A robot's chest consists of two parallel aluminium plates, each 8 mm thick, that carry both arms. Six of these parts hold them apart and make them act as one frame.

- The plates' inner faces must be 64 mm apart. The chest's foot, the left arm's block and a sleeve round the right shoulder's joint, each 64 mm too, are clamped between the same plates.
- At each place, one M6 × 20 cap screw comes through a 6.6 mm hole in either plate, on a common axis.
- The largest load is the screws' own tension, about 8 kN each; the arms add little.
- Cables pass between the plates, so edges must not cut.
- Indoor use; 600 a year, all alike.

What matters is length and square ends, since six of these set the plates parallel, together with the foot, the block and the sleeve, whose 64 mm they must match. Turning gives both, from plain 6061 bar.

The bar is 16 mm in diameter and 64 mm long. Inside its 0.5 mm end chamfer and outside the plate's 6.6 mm hole, about 142 mm² bears on the plate. Under 8 kN that is 56 MPa, which neither piece of aluminium minds.

Each end is tapped M6. The screw passes 8 mm of plate and enters by 12 mm, two diameters, which is a sound length in aluminium. The thread runs 14 mm deep so that the screw never bottoms before it clamps. The two holes leave solid metal in the middle. The chamfers also take the sharp edge off for the cables.

The part in CadQuery (millimetres):

```python
"""Chest spacer."""

import math
import cadquery as cq

LEAD_IN = 0.5
CHEST_GAP, CHEST_T = 64, 8
SPACER_D = 16
PITCH = 1
SCREW_D, SCREW_LENGTH = 6, 20

thread_depth = math.ceil(SCREW_LENGTH - CHEST_T + 1.5 * PITCH)
pilot_d = SCREW_D - PITCH
pilot_depth = thread_depth + 3 * PITCH

end = CHEST_GAP / 2

# A blind tapped hole, with its drill point
tapped_hole = (
    cq.Workplane("XZ")
    .polyline([
        (0, end),
        (SCREW_D / 2, end),
        (SCREW_D / 2, end - thread_depth),
        (pilot_d / 2, end - thread_depth),
        (pilot_d / 2, end - pilot_depth),
        (0, end - pilot_depth - 0.3 * pilot_d),
    ])
    .close()
    .revolve(360, (0, 0), (0, 1))
)

spacer = (
    cq.Workplane("XY")
    .circle(SPACER_D / 2)
    .extrude(end, both=True)
    .faces("<Z or >Z")
    .edges()
    .chamfer(LEAD_IN)
    .cut(tapped_hole)
    .cut(tapped_hole.mirror("XY"))
)

result = spacer
```
